- Carries one of two pulse signals from an encoder's sliding fingers to its circuit board.
- Datum: shaft axis, board top (z = 0), angles from +x.
- Four fingers, 90° apart, slide on a plastic floor at z 1.5, at radii from 3.85 to 4.5 mm, with 0.1 N each.
- The circuit must close for 9° in every 18°, with closures centred on 47.25° and each 18° after it, in the quarter turn up to 132.75°.
- A neighbouring contact covers radii 3.9 to 4.45 mm from 130° to 230°, and its lead runs out along y = 0, 1.3 mm wide.
- The floor's surrounding wall starts at radius 4.8 mm; the housing ends at x ±6.
- Board: 1.6 mm thick, 1.1 mm hole at x -7.5, y 2.5.
- 0.5 mA at 5 V; damp air; 10,000 turns.
- A pull of 98 N on the knob puts about 16 N on the leg.
- 500,000 a year.

A quarter turn holds five cycles, so the contact is a comb of five teeth, each 9° wide. Some finger is always passing over it. The teeth run from radius 3.9 to 4.75 mm, where a spine joins them. The spine lies almost wholly under the housing's wall, 0.25 mm outside the fingers, so the gaps between teeth stay open to the floor.

It is stamped from 0.4 mm phosphor bronze, which is springy enough for the leg's load, and silver plated for a low current in damp air. The lead is 1.3 mm wide and bends down at an inside radius of 0.8 mm, twice the thickness, so it doesn't crack. The leg narrows to 0.8 mm to enter the 1.1 mm hole and ends in a taper 3 mm below the board's top.

A 0.8 mm tie bar leaves the comb on the far side and stands 0.2 mm proud of the housing. The mould grips it there, so the comb is held at both ends.

The part in CadQuery (millimetres):

```python
"""Terminal A."""

import math

import cadquery as cq

TAIL = 3
BODY_L = 12
BODY_W = 11.7
FLOOR_Z = 1.5
LEAD_T, LEAD_W, LEG_W, NECK_Z, LEG_Z = 0.4, 1.3, 0.8, 0.7, 0.1
LEAD_R = 2 * LEAD_T                                             # least bend radius of phosphor bronze
LEAD_Y, TRACK_X = 2.5, 7.5
TIE_Y, TIE_OUT, BAR_W = 4.35, 0.2, 0.8                          # each comb's tie bar stands proud for the mould to grip
PULSES, FINGERS = 20, 4
CYCLE = 360 / PULSES
PHASE, TOOTH, SPINE_END = CYCLE / 4, CYCLE / 2, 150             # degrees
TRACK_IN, SPINE_IN, SPINE_OUT = 3.9, 4.75, 5.2
TEETH = [(i + 3) * CYCLE - (CYCLE - PHASE) / 2 for i in range(PULSES // FINGERS)]
LEG_EDGE = [(LEAD_W / 2, NECK_Z), (LEG_W / 2, LEG_Z), (LEG_W / 2, LEG_W / 2 - TAIL), (LEG_W / 4, -TAIL)]     # half width, height


def sector(inner, outer, start, end):
    def at(r, angle):
        return r * math.cos(math.radians(angle)), r * math.sin(math.radians(angle))

    middle = (start + end) / 2
    return (
        cq.Workplane("XY", origin=(0, 0, FLOOR_Z - LEAD_T))
        .moveTo(*at(inner, start))
        .lineTo(*at(outer, start))
        .threePointArc(at(outer, middle), at(outer, end))
        .lineTo(*at(inner, end))
        .threePointArc(at(inner, middle), at(inner, start))
        .close()
        .extrude(LEAD_T)
    )


x, y = -TRACK_X, LEAD_Y
bend = x + LEAD_T / 2 + LEAD_R
bend_z = FLOOR_Z - LEAD_T - LEAD_R

# strip bent down into the leg
strip = (
    cq.Workplane("XZ")
    .moveTo(0, FLOOR_Z)
    .lineTo(bend, FLOOR_Z)
    .tangentArcPoint((x - LEAD_T / 2, bend_z), relative=False)
    .lineTo(x - LEAD_T / 2, -TAIL)
    .lineTo(x + LEAD_T / 2, -TAIL)
    .lineTo(x + LEAD_T / 2, bend_z)
    .tangentArcPoint((bend, FLOOR_Z - LEAD_T), relative=False)
    .lineTo(0, FLOOR_Z - LEAD_T)
    .close()
    .extrude(BODY_W / 2, both=True)
)

# the leg narrows to a point
edge = [(LEAD_W / 2, FLOOR_Z), *LEG_EDGE]
outline = (
    cq.Workplane("YZ")
    .polyline([(y + w, z) for w, z in edge] + [(y - w, z) for w, z in reversed(edge)])
    .close()
    .extrude(x - LEAD_R)
)
lead = strip.intersect(outline)

# tie bar, starting within the spine
tie_start = 2
tie = cq.Workplane("XY", origin=(tie_start, TIE_Y, FLOOR_Z - LEAD_T)).box(
    BODY_L / 2 + TIE_OUT - tie_start, BAR_W, LEAD_T, centered=(False, True, False)
)

# comb
inside = cq.Workplane("XY").circle(SPINE_IN).extrude(2 * FLOOR_Z)
result = (
    lead.cut(inside)
    .union(sector(SPINE_IN, SPINE_OUT, TEETH[0] - TOOTH / 2, SPINE_END))
    .union(tie.cut(inside))
)
for angle in TEETH:
    result = result.union(sector(TRACK_IN, SPINE_IN, angle - TOOTH / 2, angle + TOOTH / 2))
```
